On each drive wheel of an indoor robot, something has to hold the wheel bearing in its housing and carry the shaft seal. 400 a year.

Datum: the housing's outer face, on the wheel axis. The bearing's outer ring, 47 mm across, is flush with that face; its inner ring is 28.6 mm across and turns. The housing has four M4 threads on a 58 mm circle.

The wheel hub passes through the middle. It is 32 mm in diameter from 1 mm outward, and its 68 mm flange begins 12 mm out. The seal is a standard 32 × 42 × 7 mm lip seal, running on the hub. The wheel's rim turns round all this with a bore of 136 mm.

Side force on the wheel reaches 250 N. Expect floor dust and mop water.

The part is a ring that does two jobs in line. Next to the bearing its bore is 38 mm: that clears the turning inner ring and covers 4.5 mm of the outer ring all round. After 1 mm the bore opens to 42 mm for the lip seal, and the small step stops the seal from touching the bearing. One millimetre plus the seal's 7 mm gives a thickness of 8 mm.

That leaves 4 mm to the hub's turning flange. An M4 cap screw's head is 4 mm high and would rub, so the four holes are countersunk. The outside diameter of 70 mm, with its edge chamfered, leaves 1 mm of face outside the countersinks.

The 250 N side force goes straight from the bearing ring into the thick part of the cap, so strength is no issue. Aluminium 6061 turns quickly and stands up to mop water. Both bores are turned, then the holes are drilled in a jig.

CAD program (build123d, mm):

```python
"""Seal cap. z runs outward along the wheel axis, and the housing's outer face lies at z = 230."""

import math
from build123d import *

SEAL_CAP, SEAL_CAP_BORE, SEAL_CAP_CIRCLE = [(70, 230, 238)], [(38, 230, 231), (42, 231, 238)], 58
CLEAR = {3: 3.4, 4: 4.5, 5: 5.5, 6: 6.6, 8: 9}
HEADS = {
    "Cap": {3: (5.5, 3, 2.5), 4: (7, 4, 3), 5: (8.5, 5, 4), 6: (10, 6, 5), 8: (13, 8, 6)},
    "Button": {3: (5.7, 1.65, 2), 4: (7.6, 2.2, 2.5), 5: (9.5, 2.75, 3), 6: (10.5, 3.3, 4), 8: (14, 4.4, 5)},
    "Sunk": {3: (6.72, 1.86, 2), 4: (8.96, 2.48, 2.5), 5: (11.2, 3.1, 3), 6: (13.44, 3.72, 4)},
    "Flange": {6: (13.6, 3.3, 4)},
}


def along(point, angle, length):
    return point[0] + length * math.cos(math.radians(angle)), point[1] + length * math.sin(math.radians(angle))


CUT = Mode.SUBTRACT


def level(z, x=0, y=0):
    return Plane((x, y, z), (1, 0, 0), (0, 0, 1))


def circle_of(count, d, start=45, centre=(0, 0)):
    return [along(centre, start + k * 360 / count, d / 2) for k in range(count)]


def corner_arcs(corners, inset=0):
    """Start, middle and end of each rounded corner of an anticlockwise polygon, with its radius and turn."""
    points, arcs = [Vector(c[0], c[1]) for c in corners], []
    for k, point in enumerate(points):
        come, go = (point - points[k - 1]).normalized(), (points[(k + 1) % len(points)] - point).normalized()
        turn = math.atan2(come.cross(go).Z, come.dot(go))
        inward = Vector(-come.Y - go.Y, come.X + go.X).normalized()
        point += inward * inset / math.cos(turn / 2)
        r = corners[k][2] if len(corners[k]) > 2 else 0
        r = max(r - inset * math.copysign(1, turn), 0.5) if r else 0
        reach, bulge = r * abs(math.tan(turn / 2)), math.copysign(r / math.cos(turn / 2) - r, turn)
        arcs.append((point - come * reach, point + inward * bulge, point + go * reach, r, turn))
    return arcs


def outline(corners, inset=0):
    arcs, edges = corner_arcs(corners, inset), []
    for k, (start, middle, end, r, _) in enumerate(arcs):
        if (start - arcs[k - 1][2]).length > 1e-6:
            edges.append(Edge.make_line(arcs[k - 1][2], start))
        if r:
            edges.append(Edge.make_three_point_arc(start, middle, end))
    return Face(Wire(edges))


def spun(profile):
    """The solid of a profile of (radius, z) corners about z."""
    return Solid.revolve(Plane.XZ * outline(profile), 360, Axis.Z)


def holes(plane, points, d, depth, sink=0, point=False):
    """Holes down from the plane; sink is a 90 degree countersink's diameter, point leaves the drill's cone."""
    mouth = [(d / 2, (d - sink) / 2), (sink / 2, 0)] if sink else [(d / 2, 0)]
    drill = spun([(0, -depth - 0.3 * d * point), (d / 2, -depth), *mouth, (0, 0)])
    add([plane * Pos(*p) * drill for p in points], mode=CUT)


def sunk_holes(plane, points, size, depth):
    holes(plane, points, CLEAR[size], depth, sink=HEADS["Sunk"][size][0])


def stepped(steps, sign, edge):
    """The (radius, z) line of a table of diameters, outside (1) or inside (-1), with its open corners chamfered."""
    line = []
    for k, (d, z0, z1) in enumerate(steps):
        for z, way, other in ((z0, 1, k - 1), (z1, -1, k + 1)):
            step = sign * (d - steps[other][0]) / 2 if 0 <= other < len(steps) else 1
            line += [(d / 2 - sign * edge, z), (d / 2, z + way * edge)][::way] if edge and step > edge else [(d / 2, z)]
    return line


def turned(outer, inner=None, edge=0.5, plane=Plane.XY):
    """Revolves a table of diameters; inner is a table, or one bore right through."""
    z0, z1 = outer[0][1], outer[-1][2]
    inner = [(inner, z0, z1)] if isinstance(inner, (int, float)) else inner
    inside = stepped(inner, -1, min(edge, 0.3)) if inner else [(0, z0), (0, z1)]
    revolve(plane * (Plane.XZ * outline(stepped(outer, 1, edge) + inside[::-1])), Axis(plane.origin, plane.z_dir))


with BuildPart() as cap:
    turned(SEAL_CAP, SEAL_CAP_BORE)
    sunk_holes(level(SEAL_CAP[0][2]), circle_of(4, SEAL_CAP_CIRCLE), 4, 8)

result = cap.part
```
